The controller hangs on the side of a round pump and must come off while the pump stays under vacuum. Its bracket is a U whose two ears are screwed on from the sides, where a screwdriver can reach. We need the piece between bracket and pump.

Distances are from the pump's axis, heights from the underside of its base.

- **Base:** 65.5 mm radius, with a flat at 60 mm, 52.5 mm wide, up to a height of 42 mm. It has four M4 threads, 28 mm apart across and 30 mm in height, centred at 21 mm.
- **Feedthrough:** in the middle of those threads, 30 mm across. Its screw heads reach out to 66 mm.
- **Bracket:** web at 65 mm, ears 79 mm apart inside. Each ear has two M4 screws, 61.5 mm from the axis, at heights of 5 and 37 mm.

Someone may lift the whole pump, 9 kg at most, by the controller's outer edge at 107 mm, which reaches up to a height of 92 mm. Annual quantity is 1,000.

Between flat and bracket there is only 5 mm, too thin for M4 threads in the ends. The saddle is therefore a 5 mm plate whose two ends thicken to 11.5 mm and reach back round the pump's body. There the four ear screws get threads 7 mm deep.

The curved inner faces have a radius of 66.2 mm. They stay 0.7 mm off the body, so that the plate can seat on the flat alone. Where curve and flat meet, the corner has a 6 mm radius for the milling cutter. This radius starts 26.6 mm from the middle, and the base's flat reaches only 26.3 mm. A 9 mm radius would start at 25.9 mm, and the flat's edges would touch it first, by about 0.01 mm.

A 31 mm window clears the feedthrough. Four countersunk holes round it take M4 screws into the base, with their heads below the surface so that the bracket's web lies flat.

The worst lift is by the controller's top edge, 71 mm above the middle of these four screws. The pump then hangs nearly on its side, and the upper two carry about 88/4 + 88 × 71/30/2 = 126 N each, which is little for M4.

I mill it from 6061. It is 78.8 mm long and 41.7 mm high, which leaves 0.1 mm of play at each end and 0.3 mm at the top. At 79 × 42 mm it would fill the room between the ears and below the flat's upper end, and a piece slightly over size wouldn't go in.

CAD program (CadQuery, mm):

```python
"""Saddle."""

import cadquery as cq

PITCH = {2: 0.4, 2.5: 0.45, 3: 0.5, 4: 0.7, 5: 0.8, 6: 0.75, 8: 1, 10: 1, 20: 1}
BODY_R = 65.5
FLAT_X = -60
FEED_UP = 21
CASE_X = -67
BRACKET_H, BRACKET_L, EAR_W, EAR_T, EAR_PITCH, SADDLE_T, SADDLE_R = 2 * FEED_UP, 84, 11, 2.5, 32, 11.5, BODY_R + 0.7
BRACKET_T = 2
SADDLE_GRID = (28, 30)
WINDOW_D = 31
EAR_TAP = 7
SUNK = {2.5: (2.9, 5.5, 4.7), 4: (4.5, 8.4, 7.5)}  # clearance hole, countersink and head of DIN 965
END_PLAY, TOP_PLAY = 0.1, 0.3  # to each of the bracket's ears; to the upper end of the base's flat
SADDLE_X, SADDLE_L, EAR_X = CASE_X + BRACKET_T, BRACKET_L - 2 * (EAR_T + END_PLAY), CASE_X + EAR_W / 2
SADDLE_H = BRACKET_H - TOP_PLAY


def slab(thickness):
    return cq.Workplane("XY", origin=(SADDLE_X, 0, 0)).box(
        thickness, SADDLE_L, SADDLE_H, centered=(False, True, False)
    )


def tapped(body, face, d, depth):
    return (
        body.faces(face)
        .workplane(origin=(EAR_X, 0, FEED_UP))
        .rarray(1, EAR_PITCH, 1, 2)
        .hole(d, depth)
        .rarray(1, EAR_PITCH, 1, 2)
        .hole(d - PITCH[d], depth + 2 * PITCH[d])
    )


saddle = (
    slab(SADDLE_T)
    .cut(cq.Workplane("XY").circle(SADDLE_R).extrude(BRACKET_H))
    .union(slab(FLAT_X - SADDLE_X))
    .edges("|Z")
    .filter(lambda e: abs(e.Center().x - FLAT_X) < 0.01)
    .fillet(6)  # starts beyond the edges of the base's flat
)

saddle = (
    saddle.faces("<X")
    .workplane(origin=(SADDLE_X, 0, FEED_UP))
    .hole(WINDOW_D)
    .rarray(*SADDLE_GRID, 2, 2)
    .cskHole(SUNK[4][0], SUNK[4][1], 90)
)

for face in ("<Y", ">Y"):
    saddle = tapped(saddle, face, 4, EAR_TAP)

result = saddle
```
